- Holds six upright oil pipes, Ø15 mm, on a mast; one design serves at four heights.
- The mast has two steel angles with legs 40 mm wide, outer edges 270 mm apart. The shelf joins their flat rear faces and ties them together.
- Pipe centres, from the mast's middle: −54, −4 and +76 mm. Two rows, 40 and 88 mm behind the rear faces.
- On the lowest shelf each pipe ends in an M22 × 1.5 bulkhead union, with a nut 30 mm across flats underneath. On the others it runs in a rubber grommet. Both need a 23 mm hole.
- The lowest shelf carries pipes, oil and fittings, about 200 N in all.
- Outdoors, all year.
- 240 a year.

A sheet with one fold does both jobs: the flat carries the pipes, and the upturned flange gives a face to weld against both angles.

I laser-cut it from 4 mm S235 with all six 23 mm holes, fold it on the brake, tumble it, and paint it after welding. The width is the mast's 270 mm.

The depth is 110 mm, which leaves 22 mm behind the rear row. A union nut measures 17.3 mm to its corners, so it sits fully on the sheet. The front row is 40 mm from the flange's face, clear of the bend.

The flange is 45 mm high. With 200 N acting 64 mm out on average, the sheet at the fold sees 12,800 N mm. The flange is held only on the angles' two 40 mm legs, so I count on an 80 × 4 mm section, which gives 60 MPa, about a quarter of the steel's 235 MPa yield. That leaves ample reserve for tightening the unions.

The model, in build123d:

```python
"""Mast shelf."""

from build123d import *

CUT = Mode.SUBTRACT
MAST_HALF = 135
SHELF_DEPTH, SHELF_H, SHELF_T = 110, 45, 4
PIPE_X = (-54, -4, 76)
PIPE_ROWS = (88, 40)
UNION_HOLE = 23
Z = Vector(0, 0, 1)


def holes(points, d):
    with Locations(*points):
        Circle(d / 2, mode=CUT)


def fold(start, end, height, t):
    """A flange folded up square from the edge start to end, with an inner radius of t; the sheet lies left of the edge."""
    run = Vector(end) - Vector(start)
    with BuildSketch(Plane(Vector(start), run.normalized().cross(Z), -run)) as section:
        with Locations((0, 2 * t)):
            Circle(2 * t)
            Circle(t, mode=CUT)
        Rectangle(2 * t, 2 * t, align=Align.MIN, mode=Mode.INTERSECT)
        with Locations((t, 2 * t)):
            Rectangle(t, height - 2 * t, align=Align.MIN)
    extrude(section.sketch, run.length, run.normalized())


SHELF_FOLD = ((MAST_HALF, -2 * SHELF_T), (-MAST_HALF, -2 * SHELF_T))
hand = 1

with BuildPart() as part:
    with BuildSketch():
        with Locations((0, -2 * SHELF_T)):
            Rectangle(2 * MAST_HALF, SHELF_DEPTH - 2 * SHELF_T, align=(Align.CENTER, Align.MAX))
        holes([(hand * x, -row) for x in PIPE_X for row in PIPE_ROWS], UNION_HOLE)
    extrude(amount=SHELF_T)
    fold(*SHELF_FOLD, SHELF_H, SHELF_T)

result = part.part
```
